A palletiser's column is a 285 x 180 mm box folded from 4 mm sheet, with a slot in its inner face for the lifting carriage. The folded sheet leaves one inner corner open, and this part closes it from the foot's base, 8 mm above the floor, to the beam at 2,335 mm. Measured from the column's centre plane and inner face, the side wall's outside is at 142.5 mm and its edge stops 24 mm behind the inner face. The carriage's webs sweep out to 63 mm, and three M12 foot bolts pass through the inner face at 105 mm, 80, 220 and 360 mm above the floor. The column bends fore and aft with 1.1 kN m, reversing each cycle. The hall is dry, and 60 are needed a year.

The corner could belong to the main sheet, but an ordinary press brake has no room for a fourth bend round this box, so I make it a separate angle and weld it along the side wall. It is 4 mm S355, laser cut and bent once, so that the seam joins equal thicknesses.

The long leg is 76.5 mm wide and ends 66 mm from the centre plane, 3 mm clear of the carriage's webs. The short leg is 24 mm and meets the side wall's edge, which puts the weld on a flat face and away from the bend. The inside radius is 4 mm.

The angle is 2,327 mm long and fills the full height. Its three 13.5 mm holes give the M12 bolts room to find their threads after welding. With the corner closed, the column has a section modulus of about 300 cm³, so 1.1 kN m gives about 4 MPa.

The part in CadQuery (millimetres):

```python
"""Near column lip."""

import cadquery as cq

# a Y size counts from the inner face into the column, which is towards -Y on the near side
COLUMN_W = 285
SLOT_W = 132
COLUMN_T = 4
COLUMN_SEAM = 24  # the brake can't close a fourth bend, so the rear lip is welded on
BEAM_Z = 2335
HALF_W = COLUMN_W / 2
FOOT_T = 8
FOOT_BOLT_Z = (80, 220, 360)
INNER_BOLT_X = 105
INNER_BOLTS = [(INNER_BOLT_X, z) for z in FOOT_BOLT_Z]
CLEAR = {4: 4.5, 5: 5.5, 6: 6.6, 8: 9, 10: 11, 12: 13.5, 14: 15.5, 16: 17.5}  # ISO 273 medium holes

bend = 2 * COLUMN_T  # outside radius; the inside radius is the sheet's thickness

lip = (
    cq.Workplane("XY")
    .workplane(offset=FOOT_T)
    .moveTo(SLOT_W / 2, 0)
    .lineTo(HALF_W - bend, 0)
    .tangentArcPoint((HALF_W, -bend), relative=False)
    .lineTo(HALF_W, -COLUMN_SEAM)
    .lineTo(HALF_W - COLUMN_T, -COLUMN_SEAM)
    .lineTo(HALF_W - COLUMN_T, -bend)
    .tangentArcPoint((HALF_W - bend, -COLUMN_T), relative=False)
    .lineTo(SLOT_W / 2, -COLUMN_T)
    .close()
    .extrude(BEAM_Z - FOOT_T)
)

bolt_holes = cq.Workplane("XZ").pushPoints(INNER_BOLTS).circle(CLEAR[12] / 2).extrude(COLUMN_T)

result = lip.cut(bolt_holes)
```
